One slide of a pallet fork draws the next one out by a leaf chain that turns back round this wheel.

- The chain is 6.8 mm wide over its pins, and its plates are 7.7 mm high. The centre lines of its two parallel runs are 49.5 mm apart.
- The wheel sits in a slot 9 mm wide, whose side walls also confine the chain.
- A hardened pin, ground to 7.98 mm, crosses the slot and doesn't turn.
- Chain speed past the wheel is 250 mm/s, in both directions.
- If one arm jams, the wheel bears 6.5 kN.
- It can't be reached for greasing.
- Make 480 a year.

The plates' edges ride on the wheel, so its diameter follows from the runs: 49.5 − 7.7 = 41.8 mm. It is 8.6 mm wide, which leaves 0.2 mm at each side of the slot. The slot's walls keep the chain on, so I leave the rim plain. Flanges would have to fit between the chain and the wall, where there is about 1 mm.

There is no grease, so a wrapped composite bush, 8 x 10 x 8 mm, runs on the pin. At 6.5 kN it sees 6,500 / (8 x 8) = 102 MPa, and only when an arm jams. Such a bush takes its final size from its housing, so the bore is held to 10 H7.

That leaves a simple ring, turned from C45 bar in one chucking, with 0.5 mm chamfers to start the bush. Blackening is enough indoors.

The model, in FreeCAD:

```python
"""Pulley."""

import FreeCAD as App
import Part
from FreeCAD import Vector

LEAD_IN = 0.5
LEAF_H = 7.7
LEAF_LOW_Z = 221.5
LEAF_HIGH_Z = 271
PULLEY_WRAP = (LEAF_HIGH_Z - LEAF_LOW_Z) / 2
PULLEY_D = 2 * PULLEY_WRAP - LEAF_H
PULLEY_W = 8.6
PULLEY_BUSH = 10


def turned(outside, inside):
    """Revolves an outer and an inner profile (radius, z), both rising, about z."""
    points = [Vector(r, 0, z) for r, z in outside + inside[::-1]]
    profile = Part.Face(Part.makePolygon(points + points[:1]))
    return profile.revolve(Vector(0, 0, 0), Vector(0, 0, 1), 360)


def barrel(d, start, end, edge=LEAD_IN):
    return [(d / 2 - edge, start), (d / 2, start + edge), (d / 2, end - edge), (d / 2 - edge, end)]


def bore(d, start, end, edge=LEAD_IN):
    return [(d / 2 + edge, start), (d / 2, start + edge), (d / 2, end - edge), (d / 2 + edge, end)]


result = turned(barrel(PULLEY_D, 0, PULLEY_W), bore(PULLEY_BUSH, 0, PULLEY_W))
Part.show(result)
```
